The palm of a child of ten or older pushes on this shell while the fingers pull a trigger toward it. It is the upper half of a palm rest between two side arms. x rearward, z up from the wrist axis, y from the middle; mm.
- Arms: flat inner faces at y ±43.5. On each side, 2.6 screws come in at x −65.4, z −60.2 and at x −33.5, z −60.4; they reach 6.6 past that face, the last 2.1 of it a tapered point.
- Lower half: meets it at z −69.5; one screw comes up at x −17.5, y 0.
- Trigger: a flat tray 76 wide, top at z −66.5, rear edge at x −50.5. It slides 25 rearward, into the palm rest.
- Tongues join the tray to both arms: top z −68.4, rear end x −62, same travel.
- Load: 100 N along x from a hard squeeze.
- Sweaty hands, long play. 50,000 yearly.

The trigger has to disappear into the palm rest, so this is a hollow shell, moulded in ABS and parted at the seam.

The swell is about 40 mm from front to back in the middle and rises 15 mm above the seam. Toward the sides it moves forward, to follow the palm. Its wall is 1.7 mm. Slanting ribs, 0.5 mm proud, give grip.

At each end stands a hollow cheek between y 35.6 and the arm's face at 43.5. Inside it, a web 4.4 mm wide at each screw takes a hole 7.3 mm deep. The screw reaches 6.6 into that, 4.5 of it with full thread; the squeeze pushes across the screw and doesn't pull it out. The rest of the cheek stays hollow, but the web is still 2.75 times as thick as the cheek's 1.6 mm walls, and may leave a shallow sink mark outside. Even if this half took the whole 100 N, each of its four screws would see 25 N. Slides form those holes.

The underside is relieved 0.3 mm above the tray and 0.4 mm above the tongues. The boss for the lower half's screw stands at x −17.5, behind the tray's furthest point at −25.5.

The part in CadQuery (millimetres):

```python
"""Upper palm rest."""

import math
import cadquery as cq

WALL = 1.6
DRAFT = 1
FINE = 0.6
PILOT_D = 2.08
BOSS_D = 5.4
PULL = 25  # travel of the trigger
SPARE = 1  # room left behind the tongues at the end of their travel
ARM_Y = 43.5
PEGS = [(-65.4, -60.2), (-33.5, -60.4)]
TRIGGER_Y = 38
TRIGGER_Z = (-73, -66.5)
TONGUE_X = (-78, -62)
TONGUE_Z = (-70.6, -68.4)
PALM_Z, CHEEK_Y, PALM_SCREW_X = -69.5, (35.6, ARM_Y), -17.5
PALM_ROWS = [(0, -51, -10.5, -54.5), (14, -53.5, -12.5, -52), (28, -58, -20, -55), (37.3, -60, -24, -57.5)]  # y, front, rear, top


def palm_dome(wall=0):
    """The upper swell of the palm rest, or the room in it."""
    sections = []
    for y, front, rear, top in [(-y, *row) for y, *row in PALM_ROWS[:0:-1]] + PALM_ROWS:
        crest, rim = top - wall, PALM_Z - (0.5 if wall else 0)
        front, rear, high = front + wall, rear - wall, crest - rim
        section = (
            cq.Workplane("XZ")
            .workplane(offset=y * (1.02 if wall else 1))
            .bezier([
                (front, rim),
                (front + 1, rim + 0.9 * high),
                ((3 * front + rear) / 4, rim + 1.15 * high),
                ((front + 3 * rear) / 4, rim + 1.15 * high),
                (rear - 1, rim + 0.85 * high),
                (rear, rim),
            ])
            .close()
        )
        sections.append(section.val())
    return cq.Workplane(obj=cq.Solid.makeLoft(sections))


def block(u0, u1, v0, v1, start, end, draft=DRAFT):
    """A rectangle extruded upward from one level to another, narrowing by the draft."""
    base = cq.Workplane("XY", origin=((u0 + u1) / 2, (v0 + v1) / 2, start)).rect(u1 - u0, v1 - v0)
    return base.extrude(end - start, taper=draft) if draft else base.extrude(end - start)


(inner, outer), (front, rear), rim = CHEEK_Y, (-81.5, -22.5), PALM_Z - 4
edge, gap = TRIGGER_Z[1] + 0.3, TONGUE_Z[1] + 0.4
cheek_top = [(-81, -58.6, 2), (-71.5, -54.6, 6), (-59, -52.6, 6), (-23, -56.5, 3)]  # x, z, radius

# the limits of a cheek, seen from the side and from the end
profile = (
    cq.Workplane("XZ", origin=(0, 50, 0))
    .polyline([(front - 1, rim), *[(x, z) for x, z, _ in cheek_top], (rear + 1, rim)])
    .close()
    .extrude(50)
)
for x, z, r in cheek_top:
    profile = profile.edges("|Y").edges(cq.selectors.NearestToPointSelector((x, 25, z))).fillet(r)
flare = (
    cq.Workplane("YZ", origin=(-100, 0, 0))
    .polyline([(inner - 3, rim), (inner - 3, PALM_Z + 8.4), (outer + 3, PALM_Z + 21), (outer + 3, rim)])
    .close()
    .extrude(100)
)
profile_room = profile.faces(">Y").wires().toPending().offset2D(-WALL).extrude(50, combine=False)
flare_room = flare.faces("<X").wires().toPending().offset2D(-WALL).extrude(100, combine=False)

# the hollow cheeks by which the shell is screwed between the arms
cheek = (
    cq.Workplane("XY", origin=(0, 0, PALM_Z))
    .moveTo(front + 3, inner)
    .lineTo(rear, inner)
    .lineTo(rear, outer)
    .lineTo(front, outer)
    .lineTo(front, inner + 3)
    .tangentArcPoint((3, -3))
    .close()
    .extrude(20, taper=FINE)
    .intersect(profile)
    .intersect(flare)
)
stops = [front + 1.8, *[x + side * 2.2 for x, _ in PEGS for side in (-1, 1)], rear - 1.8]
cheek_rooms = [
    block(x0, x1, inner + WALL, outer - WALL, PALM_Z, PALM_Z + 20, FINE).intersect(profile_room).intersect(flare_room)
    for x0, x1 in zip(stops[::2], stops[1::2])
]
palm_room = palm_dome(WALL + 0.1).intersect(block(-90, 0, 0.4 - inner, inner - 0.4, rim, PALM_Z + 20))

shell = palm_dome().union(cheek).union(cheek.mirror("XZ")).cut(palm_room)
for room in cheek_rooms:
    shell = shell.cut(room).cut(room.mirror("XZ"))

# room for the trigger and its tongues
shell = shell.cut(block(-90, -32.6, -TRIGGER_Y - 0.5, TRIGGER_Y + 0.5, PALM_Z, edge))
shell = shell.cut(block(-90, TONGUE_X[1] + PULL + SPARE, -50, 50, PALM_Z, gap, 0))

pilots = (
    cq.Workplane("XZ", origin=(0, outer, 0))
    .pushPoints(PEGS)
    .circle(PILOT_D / 2)
    .extrude(outer - inner - 0.6, taper=FINE)
)
shell = shell.cut(pilots).cut(pilots.mirror("XZ"))

# grip ribs
swell, lining = palm_dome(-0.5), palm_dome(0.8)
for x in (-38, -31.5, -25):
    rib = (
        cq.Workplane("XY", origin=(x - 2.5, 16.5, PALM_Z))
        .slot2D(math.hypot(5, 21) + 1.8, 1.8, math.degrees(math.atan2(21, -5)))
        .extrude(20, taper=FINE)
    )
    for half in (rib, rib.mirror("XZ")):
        shell = shell.union(half.intersect(swell).cut(lining))

# screw boss
screw = cq.Workplane("XY", origin=(PALM_SCREW_X, 0, PALM_Z))
boss = screw.circle((BOSS_D - 0.3) / 2).extrude(16, taper=-DRAFT).intersect(lining)
pilot = cq.Workplane("XY", origin=(PALM_SCREW_X, 0, PALM_Z)).circle(PILOT_D / 2).extrude(7, taper=FINE)
shell = shell.union(boss).cut(pilot)

result = shell
```
